Please design the cross rib that makes the floor and both side posts of a roof basket. There are nine in each, 180,000 a year. The datum is the middle of its floor run, on the centre line.

It hangs under two 22 mm rails centred at y = ±444, z = 121.9, and is welded to them. It also touches and is welded to two 20 mm rails at y = ±445, z = 1.9, which pass outside it. Two 10 mm runners cross on top at y = ±147.5, their undersides at z = 6.

Clamps grip some ribs at y = ±263, over 28 mm of length. They are shaped for a 12 mm round, and squeeze it with about 1,000 N between a cupped strap and a flat seat. Bending there is estimated at 15.3 N m, bumps included. The welded frame is dipped and powder coated, then lives outdoors.

The clamps fix the outside at 12 mm, so the wall is the real choice. At 1.2 mm the section modulus is 100 mm³ and 15.3 N m gives 153 MPa, inside S235's 235. The squeeze matters as much. Treated as a line load on a ring, 1,000 N over 28 mm gives about 255 MPa, slightly over yield; the cupped strap spreads it, and a test should confirm that. A 0.8 mm wall would see about 600 MPa.

One tube bent to a U gives floor and posts without corner welds. A 40 mm centre-line radius lays the outside of each bend exactly on the lower rail: the centres are 56 mm apart, which is 40 + 6 + 10.

The tops are notched 2 mm deep to the 22 mm rail, so the whole rim meets it for welding. That closes the tube, so a 4 mm hole at y = ±360 underneath vents and drains each side.

The part in CadQuery (millimetres):

```python
"""Rib."""

from math import sqrt
import cadquery as cq

WIDTH = 910
RAIL_RISE = 120
UPPER_D, LOWER_D = 22, 20
UPPER_Y, LOWER_Y = (WIDTH - UPPER_D) / 2, (WIDTH - LOWER_D) / 2
DRAIN_D = 4
DRAIN_Y = 360
RIB_D = 12
RIB_R = 40
RIB_WALL = 1.2
RIB_DROP = RIB_R - sqrt((RIB_R + (RIB_D + LOWER_D) / 2) ** 2 - (RIB_R + LOWER_Y - UPPER_Y) ** 2)  # the bends lie on the lower rail
RIB_RISE = RAIL_RISE + RIB_DROP
NOTCH = 2  # so deep that the tube's whole rim meets the upper rail
RIB_TOP = RIB_RISE - UPPER_D / 2 + NOTCH
SIDES = (1, -1)

path = (
    cq.Workplane("YZ")
    .moveTo(UPPER_Y, RIB_TOP)
    .lineTo(UPPER_Y, RIB_R)
    .tangentArcPoint((UPPER_Y - RIB_R, 0), relative=False)
    .lineTo(-UPPER_Y + RIB_R, 0)
    .tangentArcPoint((-UPPER_Y, RIB_R), relative=False)
    .lineTo(-UPPER_Y, RIB_TOP)
)

holes = (
    cq.Workplane("XY")
    .pushPoints([(0, s * DRAIN_Y) for s in SIDES])
    .circle(DRAIN_D / 2)
    .extrude(-RIB_D)
)

notches = (
    cq.Workplane("YZ")
    .pushPoints([(s * UPPER_Y, RIB_RISE) for s in SIDES])
    .circle(UPPER_D / 2)
    .extrude(RIB_D, both=True)
)

result = (
    cq.Workplane("XY", origin=(0, UPPER_Y, RIB_TOP))
    .circle(RIB_D / 2)
    .circle(RIB_D / 2 - RIB_WALL)
    .sweep(path)
    .cut(holes)
    .cut(notches)
)
```
